- Hides and seals six screw heads round a robot's forearm, where people see and wipe it.
- Datum: the plane z 0 across the forearm's axis, positive toward the elbow.
- Forearm: painted, round, 68 mm in diameter from z −18 to z 23.4. Beyond z −18 it tapers.
- Screw heads: six countersunk M2.5, just under the surface at z −6, 5.6 mm across.
- The elbow housing, also 68 mm across, starts at z 24. The forearm turns against it, and the band must not drag there.
- A fitter must get it off and on again by hand, without marking the paint.
- No load. Indoor use, household cleaners.
- One per robot, 60 a year.

A stretched ring needs no screws or glue and comes off by hand, so the band is cut from silicone tube, which stands up to wiping and does not scratch paint.

Its bore is drawn at 65 mm, as cut. On the 68 mm forearm it stretches by 3 mm, about 4.6 %, and still by 2 mm if the tube comes 1 mm wide. A bore of 67.2 mm would stretch by 0.8 mm, about 1.2 %, which does not surely hold it: extruded silicone tube of this size varies by 1 mm or more either way, and with a bore of 68.2 mm the band is 0.2 mm loose and can slide off the heads. The wall is 1.4 mm.

The band is 25 mm wide and sits centred on z 0. It covers the heads, which lie between z −8.8 and −3.2, and ends 11 mm short of the turning joint. A narrower ring would hide the screws as well; the width is a free choice within the straight part. The ends are cut square.

CAD program (build123d, mm):

```python
"""Forearm band."""

import math
from dataclasses import dataclass
from build123d import *

@dataclass(frozen=True)
class Cartridge:
    """One size of joint. Its z runs back from the output face."""

    size: int
    barrel: float  # housing, outside
    seat: float  # housing's bore, H7
    blend: float  # between the two barrels of a housing
    proud: float  # output face beyond the housing's seam
    radial: tuple  # six screws through the housing: thread, length, z
    bearing: tuple  # crossed roller bearing: outside, height, output ring
    output: tuple  # output screws: thread, length, circle, count
    web: float  # wall of the next link under those screws
    cup: tuple  # flexspline: pitch diameter, length to the circular spline, boss, boss thickness
    cup_screws: tuple  # thread, length, circle, count
    spline: tuple  # circular spline: width, pilot
    long_screws: tuple  # M3 through the reducer: length, circle, count
    motor: tuple  # outside, stack, stator bore, rotor bore, end winding
    ball: tuple  # rotor bearings: name, bore, outside
    seal: float  # shaft seal, outside
    tube: float  # wire tube, outside
    brake: tuple  # spring-applied: diameter, height, height under the standoffs, N m
    encoders: tuple  # outsides of the output's magnet ring and the motor's code disc; radii at which their chips read
    board: tuple  # name, diameter, middle hole, circle of its standoffs, angle of the notch for the brake's leads, angle of the first standoff
    hatch: tuple  # access hole in the next link: diameter, spacing of its cover's screws
    torque: tuple  # rated, peak at the output; the motor's own
    speed: float
    phase: tuple  # current, gauge of the three leads
    grams: tuple  # bearing rings (2), reducer parts (3), stator, rotor, brake and its disc

    @property
    def case_z(self):
        return self.bearing[1] + self.cup[1] + self.spline[0]

    @property
    def stack_z(self):
        return self.case_z + 12 + WASHER_ROOM

    @property
    def flange_z(self):
        return self.stack_z + self.motor[1] + self.motor[4] + 1

    @property
    def spigot_r(self):
        return self.motor[0] / 2 - 0.02

    @property
    def lip_z(self):
        return self.stack_z + self.motor[1] + 2

    @property
    def back_z(self):
        return self.flange_z + 3.5

    @property
    def encoder_z(self):
        return self.back_z + self.brake[1] + 0.5

    @property
    def board_z(self):
        return self.encoder_z + 6.5

    @property
    def ball_z(self):
        return self.case_z + 4.7 + WASHER_ROOM, self.back_z - BALL_W

    @property
    def disc_z(self):
        """From the brake disc's face to the end of its hub."""
        return (self.back_z + 1.1, self.encoder_z) if self is SMALL else (self.back_z + 1.65, self.back_z + 7.65)

    @property
    def lead_r(self):
        return self.motor[0] / 2 - 4


MIDDLE = Cartridge(size=17, barrel=68, seat=60, blend=19, proud=24, radial=(2.5, 8, 30), bearing=(60, 13, 42), output=(4, 10, 34, 8), web=5.5,
                   cup=(43.2, 21, 27, 3.5), cup_screws=(5, 10, 19, 6), spline=(6.5, 48), long_screws=(40, 54, 12), motor=(50, 14, 35, 26, 4),
                   ball=("6801", 12, 21), seal=18, tube=8, brake=(37, 11, 2, 0.5), encoders=(22, 34, 8.2, 14.5), board=("Joint board", 52, 11, 44, -30, 54), hatch=(44, 20),
                   torque=(30, 70, 0.42), speed=225, phase=(5.7, 18), grams=(85, 120, 75, 30, 42, 125, 46, 55, 12))
SMALL = Cartridge(size=14, barrel=57, seat=50, blend=5, proud=16, radial=(2.5, 8, 21), bearing=(50, 12, 34), output=(3, 10, 27, 6), web=5,
                  cup=(35.6, 12.5, 23, 3), cup_screws=(4, 8, 17, 6), spline=(6, 38), long_screws=(30, 44, 6), motor=(40, 12, 25.5, 17, 3.5),
                  ball=("6800", 10, 19), seal=15, tube=6, brake=(39, 2, 2, 0.3), encoders=(16, 26, 6.7, 10.7), board=("Wrist board", 44, 8, 34, -97, 53), hatch=(37, 17),
                  torque=(10, 28, 0.15), speed=225, phase=(2.8, 20), grams=(55, 72, 45, 14, 28, 78, 28, 11, 4))
BALL_W = 5
WASHER_ROOM = 0.7


def drills(holes):
    """What the drills, taps and countersinks take away."""
    cutters = []
    for h in holes:
        r, mouth = h.d / 2, (h.thread or h.d) / 2
        side = [(h.sink / 2 + 2, -2), (r, h.sink / 2 - r)] if h.sink else [(mouth, -0.5)]
        side += [(mouth, h.thread_depth), (r, h.thread_depth)] if h.thread else []
        section = [(0, side[0][1]), *side, (r, h.depth), (0, h.depth + 0.6 * r)]
        cutter = Solid.revolve(Face(Wire.make_polygon([(a, 0, b) for a, b in section])), 360, Axis.Z)
        cutters.append(cutter.moved(Plane(h.at, z_dir=h.along).location))
    return cutters


def polygon(points, plane=Plane.XY):
    """A face through corners (x, y) or (x, y, radius)."""
    face = Face(Wire.make_polygon([p[:2] for p in points]))
    for p in points:
        if len(p) > 2:
            face = face.fillet_2d(p[2], [face.vertices().sort_by_distance((*p[:2], 0))[0]])
    return (face if face.normal_at().Z > 0 else -face).moved(plane.location)


def chamfered(section):
    """A turned section (r, z) with each corner (r, z, chamfer) broken."""
    out = []
    for k, p in enumerate(section):
        for q in (section[k - 1], section[(k + 1) % len(section)]) if len(p) > 2 else ():
            share = p[2] / math.dist(p[:2], q[:2])
            out.append((p[0] + (q[0] - p[0]) * share, p[1] + (q[1] - p[1]) * share))
        out += [p] * (len(p) == 2)
    return out


def turned(section, holes=()):
    with BuildPart() as piece:
        revolve(polygon(chamfered(section), Plane.XZ), Axis.Z)
        if holes:
            add(drills(holes), mode=Mode.SUBTRACT)
    return piece.part


def ring_section(bore, outside, z0, z1, edge=0.3):
    return [(r / 2, z, edge)[: 2 + bool(edge)] for r, z in ((bore, z0), (outside, z0), (outside, z1), (bore, z1))]


BAND_T, BAND_STRETCH = 1.4, 3  # wall as cut; stretch on the forearm, more than the tube's bore varies
FOREARM_BAND = (MIDDLE.barrel, 25)


def band(bore, width):
    return turned(ring_section(bore - BAND_STRETCH, bore - BAND_STRETCH + 2 * BAND_T, -width / 2, width / 2, 0))


result = band(*FOREARM_BAND)
```
